We need 100 hubs a year to pass a tilt motor's torque, 8 N m with a limit of 10, to the side plate of a duct robot's washing head; a separate bearing carries the plate, so the hub must not load the shaft sideways. Taking the plate's outer face as zero, the 8 mm shaft stands out 13.5, with a flat that leaves 7 mm and begins 2 mm inside the face, and the plate has four M3 threads on radius 13 at 20, 170, 240 and 310 degrees, clockwise from the flat as seen from outside. Inside the face there is an open bore of 14 mm with a shaft seal 2.3 mm down; hot water and alkaline cleaner reach everything outside.

The flat is the critical spot. At 10 N m the pressure at its edge is at most 3 x 10,000 / (9.2 x 7) = 470 MPa, counting 14.2 mm of length less the 5 mm that the set screw's hole takes, and the flat's half width of 2.65 mm squared. I choose 420 stainless from tempered bar with 600 MPa of strength, turned, with a broached D hole.

To get that length, the hub uses nearly the whole flat. It stands 13 mm out, and a 13 mm nose reaches 2 mm into the open bore, 0.3 mm short of the seal.

A 32 mm flange, 3 mm thick, takes the four screws. Each carries 10,000 / (13 x 4) = 190 N. Their 3.4 mm holes have play, so the hub centres itself on the shaft before it is tightened. The 18 mm boss clears the screw heads, and an M5 set screw on the flat takes up the play.

CAD program (CadQuery, mm):

```python
"""Tilt hub. Centres itself on the tilt motor's shaft, and passes only torque to the head's side plate; from tempered bar (600 MPa), as the motor's limit of 10 N m presses the flat with up to 470 MPa."""

import math
import cadquery as cq

CLEARANCE = {2: 2.4, 2.5: 2.9, 3: 3.4, 4: 4.5, 5: 5.5, 6: 6.6}
LEAD_IN = 0.4
TRACK_SHAFT = 8  # shaft diameter
TRACK_FLAT = 7  # shaft thickness at the flat
SHAFT_D, SHAFT_FLAT = TRACK_SHAFT, TRACK_FLAT  # the tilt motor's shaft section
SHAFT_FIT, BROACH_PILOT = 0.03, 5.9  # the D hole that fits it, and the hole that the broach starts from
HUB_FLANGE = 32
HUB_T = 3
HUB_SCREW_R = 13
HUB_D = 18
HUB_L = 13
HUB_SCREW_Z = 7.5
HUB_NOSE, HUB_NOSE_L, HUB_SCREW_ANGLES = 13, 2, (20, 170, 240, 310)  # angles of the plate's threads, clockwise from the flat as seen from outside


def polar(r, angle):
    return r * math.cos(math.radians(angle)), r * math.sin(math.radians(angle))


def stepped(start, lands, inside=False, lead=LEAD_IN):
    """The (r, z) line of a turned outside or bore from its lands (diameter, z where it ends); each edge that stands out is chamfered."""
    way, points, z0 = -1 if inside else 1, [], start
    for k, (d, z1) in enumerate(lands):
        drops = [way * (d - lands[j][0]) / 2 if 0 <= j < len(lands) else math.inf for j in (k - 1, k + 1)]
        a, b = [min(lead, drop / 2, (z1 - z0) / 2.5) if drop > 0 else 0 for drop in drops]
        points += [(d / 2 - way * a, z0), (d / 2, z0 + a)] if a else [(d / 2, z0)]
        points += [(d / 2, z1 - b), (d / 2 - way * b, z1)] if b else [(d / 2, z1)]
        z0 = z1
    return points


def shaft_hole():
    """The D hole that takes a gear motor's torque."""
    return (
        cq.Sketch()
        .circle((SHAFT_D + SHAFT_FIT) / 2)
        .push([(SHAFT_FLAT + SHAFT_FIT / 2, 0)])
        .rect(SHAFT_D, 2 * SHAFT_D, mode="s")
        .reset()
    )


def broach_line(start, end):
    """The pilot of a D hole, with a lead-in at each end."""
    mouth = SHAFT_D / 2 + LEAD_IN
    cone = mouth - BROACH_PILOT / 2
    return [(mouth, start), (BROACH_PILOT / 2, start + cone), (BROACH_PILOT / 2, end - cone), (mouth, end)]


HUB_OUTSIDE = stepped(-HUB_NOSE_L, [(HUB_NOSE, 0), (HUB_FLANGE, HUB_T), (HUB_D, HUB_L)], lead=0.3)
HUB_INSIDE = broach_line(-HUB_NOSE_L, HUB_L)
HUB_SCREWS = [polar(HUB_SCREW_R, -a) for a in HUB_SCREW_ANGLES]

hole = cq.Workplane("XY").placeSketch(shaft_hole()).extrude(HUB_L, both=True)
hub = (
    cq.Workplane("XZ")
    .polyline(HUB_OUTSIDE + HUB_INSIDE[::-1])
    .close()
    .revolve(360, (0, 0, 0), (0, 1, 0))
    .cut(hole)
    .copyWorkplane(cq.Workplane("XY", origin=(0, 0, HUB_T)))
    .pushPoints(HUB_SCREWS)
    .hole(CLEARANCE[3], HUB_T)
    .copyWorkplane(cq.Workplane("YZ", origin=(HUB_D / 2, 0, HUB_SCREW_Z)))
    .pushPoints([(0, 0)])
    .hole(5, HUB_D / 2)
)

result = hub
```
